Hold a motor drive board on edge inside a tilting dosing head.

- Datum: x = 0 at the inner face of the head's side wall, positive inward; z = 0 on the head's base plate; y = 0 at the board's middle.
- Board: 110 x 72 mm, M3 spacers on a 100 x 62 mm pattern, its centre at z = 42. Spacers, board and plugged cables take 36 mm in x.
- Base plate: two M4 threads at x = 24.5, y = ±63, reached from above with the board in place.
- A sled moves past at x = 50.5.
- The front cover is at z = 80.
- Spacer studs are 5 mm long and must not touch the wall.
- The head turns through 180°, so weight comes from any side. The board weighs under 0.1 kg.
- 60 a year.

Between wall and sled there are 50.5 mm, and the board with its cables takes 36. So the bracket must be thin and stand close to the wall. A folded angle of 3 mm 5052 does this, laser-cut and bent once.

The upright sheet's front face stands 8.5 mm from the wall. Behind it the spacer studs project 2 mm and still clear the wall by 3.5 mm. In front, the cables end about 6 mm short of the sled.

The sheet is 140 mm wide, 30 mm more than the board. That puts the two foot screws beyond the board's ends, where a driver comes straight down past the plugs. The foot reaches 26 mm inward from the board side.

The total height is 78 mm, 2 mm under the cover. The M3 threads are tapped straight into the 3 mm sheet, six turns each, which is enough for so light a board and saves nuts in the narrow gap.

The part in CadQuery (millimetres):

```python
"""Board bracket.

The origin lies on the front face of the upright sheet, at the middle of the board: 8.5 from the wall and 42 above the base plate.
x, y and z here run along the brief's y, z and x.
"""

import cadquery as cq

CLEAR = {2: 2.4, 2.5: 2.9, 3: 3.4, 4: 4.5, 5: 5.5, 6: 6.6, 8: 9, 10: 11}


def grid(xs, ys):
    return [(x, y) for x in xs for y in ys]


def both(size):
    return (-size, size)


DRUM_PLATE = 8
BOARD = (110, 72)
BOARD_HOLES = grid(both(50), both(31))
HEAD_BOARD, BOARD_FEET, BRACKET_T = (-116, 85, 50), grid(both(63), [16]), 3  # it stands on edge beside the sled


def angle_bracket(half, foot, head, reach, t, feet, size):
    """An upright sheet under z = 0, with its foot folded out toward +z."""
    sheet = (
        cq.Workplane("YZ")
        .moveTo(foot, reach)
        .lineTo(foot, t)
        .tangentArcPoint((foot + 2 * t, -t), relative=False)
        .lineTo(head, -t)
        .lineTo(head, 0)
        .lineTo(foot + 2 * t, 0)
        .tangentArcPoint((foot + t, t), relative=False)
        .lineTo(foot + t, reach)
        .close()
        .extrude(half, both=True)
    )
    foot_holes = (
        cq.Workplane("XZ", origin=(0, foot + t, 0))
        .pushPoints(feet)
        .circle(CLEAR[size] / 2)
        .extrude(t)
    )
    return sheet.cut(foot_holes)


bracket = angle_bracket(70, DRUM_PLATE - HEAD_BOARD[2], BOARD[1] / 2, 26, BRACKET_T, BOARD_FEET, 4)
board_holes = cq.Workplane("XY").pushPoints(BOARD_HOLES).circle(3 / 2).extrude(-BRACKET_T)

result = bracket.cut(board_holes)
```
